Wings, nose and hatch of a survey drone are locked by small sliding bolts, and each needs a guide; that makes 600 a year. All distances run back from the bolt's tip in its locked position. The steel bolt is 5 mm thick for 18 mm, then continues as a 3 mm tail to 28.5. It draws back 3.5 mm against a coil spring, 4.6 mm across, that sits round the tail and is 9 mm long when locked. A knob's neck, 4 mm wide and 6 long, stands on the bolt at 12 mm and leaves upward. The guide goes into a pocket 8.2 mm square, from 4.4 to 28.6 mm; a 3.8 mm hole behind it, to 32.5 mm, leaves the tail room to draw back. The locked part may push the bolt's tip sideways with 20 N, and dust gets in.

The bolt should run true even though the pocket round it is a rough print. A separate small case gives it a clean bore, and bolt and spring can be fitted on the bench. PA12 slides on steel without grease, which would hold dust. It is sintered with the bore upright, so that this comes out round.

The case is 8 mm square and 24 long. A 5.3 mm bore takes bolt and spring, with 1.35 mm of wall at its sides and 0.95 mm at the very mouth, where a lead-in widens it. It stops 1.5 mm short of the back, where a 3.3 mm hole guides the tail and the remaining ring backs the spring. Held at both ends, the bolt can't tilt far under the side load.

A slot 4.4 mm wide and 9.5 long lets the neck through. Its ends stop the neck at both ends of the 3.5 mm stroke, so no other stop is needed.

The part in CadQuery (millimetres):

```python
"""Latch case."""

import cadquery as cq

SLIDE = 0.15
BOLT_D = 5
BOLT_LONG = 18
BOLT_TRAVEL = 3.5
KNOB_AT = -12
BOLT_TAIL_D = 3
CASE_WIDE, CASE_HIGH, CASE_FRONT, CASE_BACK = 8, 8, -4.5, -28.5
NECK_WIDE = 4
NECK_LONG = 6
BOLT_SPRING = (9, 12)
LEAD_IN = 0.4

neck_slot = (
    cq.Workplane("XY", origin=(0, KNOB_AT - BOLT_TRAVEL - NECK_LONG / 2, 0))
    .box(NECK_WIDE + 0.4, NECK_LONG + BOLT_TRAVEL, CASE_HIGH, centered=(True, False, False))
)

case = (
    cq.Workplane("XY", origin=(0, CASE_BACK, 0))
    .box(CASE_WIDE, CASE_FRONT - CASE_BACK, CASE_HIGH, centered=(True, False, True))
    # A bore from the front, with a lead-in.
    .faces(">Y").workplane(origin=(0, 0, 0))
    .hole(BOLT_D + 2 * SLIDE, BOLT_LONG + BOLT_SPRING[0] + CASE_FRONT)
    .faces(">Y").edges("%CIRCLE").chamfer(LEAD_IN)
    .faces(">Y").workplane(origin=(0, 0, 0))
    .hole(BOLT_TAIL_D + 2 * SLIDE)
    .cut(neck_slot)
)

result = case
```
